- Shuts the motor end of a robot's wheel drive, carries its driver board and takes away the board's heat.
- Datum: the drive's axis and the housing's end face; heights are outward.
- Housing: 70 outside, 60.05 bore. Six M2.5 threads on a 32.5 radius, at 30° and every 60° from the socket; two 2.1 holes, 5.5 deep, on the same radius at ±60°, for alignment by 2 x 8 dowels.
- Board: 49 across, its component side at -2.4. M2 screws on a 20.5 radius at ±60° and 180° from the socket.
- Hottest parts: 1 mm high, under a 12 x 18 soft thermal pad, 3.5 thick before it's squeezed. The pad is centred 11.7 from the axis, 140° clockwise from the socket as seen from outside, its 12 side about radial.
- Socket: 14.4 wide, 6 high, with corners of 1.5 radius, on the component side; its back is 16.5 and its mouth 29.5 from the axis, and a plug of the same section enters from outside.
- Motor pins enter the board over the last 3.2 mm of closing, and must not be bent.
- A guard plate rests at height 8 on the axis, held by an M5 screw.
- Dusty floors; 40 a year.

Heat and alignment decide this part, so it is aluminium, 6061, turned in the main and then milled for the board.

A spigot of 59.95 mm centres it in the housing. Two 2 mm dowels, pressed into seats 4 mm deep, only set its angle. They enter their holes before the motor's pins reach the board, so the pins meet it straight.

The board hangs from three posts with M2 threads. Between them a recess leaves 3.9 mm over the board. The hot parts take 1 mm of that, and the pad is squeezed from 3.5 to 2.9 mm, so it presses on the 3.5 mm thick face behind it.

The socket is taller than the recess. A window through the rim gives it and its plug 0.2 mm at the sides and the top, and 1.2 mm of metal stays over it. The window's corners have a radius of 1.7 mm, which gives 0.2 mm there too; 2.1 mm would leave the socket's corners only 0.03 mm, and it might jam.

Through the gap round the plug, dust would reach the board and the motor. A bead of neutral-cure silicone closes it, laid all round the plug where it leaves the rim, on cover and housing alike; it's cut away to unplug the drive, and laid afresh afterwards.

In the middle a 16 mm boss rises 3 mm above the face to height 8 and carries the guard on an M5 thread. Six M2.5 screws close the cover.

The model, in CadQuery:

```python
"""Wheel cover. z points outward along the drive's axis, and the housing's end face lies at z = 60; the socket looks toward +x."""

import math
import cadquery as cq


def sin(angle):
    return math.sin(math.radians(angle))


def cos(angle):
    return math.cos(math.radians(angle))


def circle_of(radius, angles, z=0):
    return [(radius * cos(a), radius * sin(a), z) for a in angles]


PITCH = {2: 0.4, 2.5: 0.45, 3: 0.5, 4: 0.7, 5: 0.8, 6: 1, 8: 1.25, 12: 1.5}
CLEARANCE = {2: 2.4, 2.5: 2.9, 3: 3.4, 4: 4.5, 5: 5.5, 6: 6.6, 8: 9}
LEAD_IN = 0.4
LEG_X = 88
HOST_D = 70
BIG_MOTOR = (60, 16, 25, 43, 33, 2.2)
WHEEL_BOARD_Z = 56
BOARD_T = 1.6
BOARD_ROOM = 3.9
BOARD_SCREW_R = 20.5
BUS_BACK = 16.5
BUS_W = 14.4
BUS_H = 6
BUS_R = 1.5
BUS_PLAY = 0.2
CAP_DOWEL_D = 2
CAP_DOWEL_SEAT = 4
WHEEL_DRIVE_X = 141
WHEEL_CASE_END = 60
COVER_T = 5
COVER_R, COVER_SCREW_ANGLES, COVER_DOWEL_ANGLES = 32.5, range(30, 360, 60), (-60, 60)  # from the window
COVER_SCREWS, COVER_DOWELS = circle_of(COVER_R, COVER_SCREW_ANGLES), circle_of(COVER_R, COVER_DOWEL_ANGLES, WHEEL_CASE_END)
SADDLE_W = 16
GUARD_STAND = 7


def level(z):
    return cq.Workplane("XY", origin=(0, 0, z))


def turned(*points):
    """A turned piece, from half of its section: points (radius, z)."""
    return cq.Workplane("XZ").polyline(points).close().revolve(360, (0, 0, 0), (0, 1, 0))


def tapped(points, z, size, depth):
    """Blind, upward from z: the tap drill goes two pitches further."""
    thread = level(z).pushPoints(points).circle(size / 2).extrude(depth)
    core = level(z).pushPoints(points).circle((size - PITCH[size]) / 2).extrude(depth + 2 * PITCH[size])
    return thread.union(core)


def board_recess(z, radius, corner):
    """The room over a driver board's parts, round its three posts."""
    posts = level(z).polarArray(BOARD_SCREW_R + 10, 60, 360, 3).slot2D(20 + 5, 5).extrude(BOARD_ROOM)
    return (
        level(z).circle(radius).extrude(BOARD_ROOM)
        .cut(posts)
        .edges("|Z")
        .filter(lambda e: math.hypot(e.Center().x, e.Center().y) > radius - 0.1 and abs(e.Center().y) > 1)
        .fillet(corner)
    )


face, boss = WHEEL_CASE_END + COVER_T, WHEEL_DRIVE_X - LEG_X + SADDLE_W / 2 + GUARD_STAND
top = WHEEL_BOARD_Z + BOARD_T
spigot_r = (BIG_MOTOR[0] - 0.05) / 2

cover = turned(
    (0, top),
    (spigot_r - 0.3, top),
    (spigot_r, top + 0.3),
    (spigot_r, WHEEL_CASE_END),
    (HOST_D / 2, WHEEL_CASE_END),
    (HOST_D / 2, face - 0.5),
    (HOST_D / 2 - 0.5, face),
    (8, face),
    (8, boss - 0.3),
    (8 - 0.3, boss),
    (0, boss),
)

# the board's recess and tapped posts, the window for its socket toward +x, and the dowels' seats
cover = cover.cut(board_recess(top, spigot_r - 1, 1.7))
window = (
    cq.Workplane("YZ", origin=(BUS_BACK - BUS_PLAY, 0, top))
    .rect(BUS_W + 2 * BUS_PLAY, 2 * (BUS_H + BUS_PLAY))
    .extrude(HOST_D / 2)
    .edges("|X")
    .fillet(BUS_R + BUS_PLAY)  # the same play at the corners
)
cover = cover.cut(window)  # a bead of silicone shuts the gap round the plug
cover = cover.cut(tapped(circle_of(BOARD_SCREW_R, (-60, 60, 180)), top, 2, 4))

dowel_seat = turned(
    (0, 0),
    (CAP_DOWEL_D / 2 + LEAD_IN, 0),
    (CAP_DOWEL_D / 2, LEAD_IN),
    (CAP_DOWEL_D / 2, CAP_DOWEL_SEAT),
    (0, CAP_DOWEL_SEAT),
)
for point in COVER_DOWELS:
    cover = cover.cut(dowel_seat.translate(point))

cover = cover.cut(level(face).pushPoints(COVER_SCREWS).circle(CLEARANCE[2.5] / 2).extrude(-COVER_T))
cover = cover.cut(level(boss).circle(5 / 2).extrude(WHEEL_BOARD_Z - boss))  # tapped through, for the guard

result = cover
```
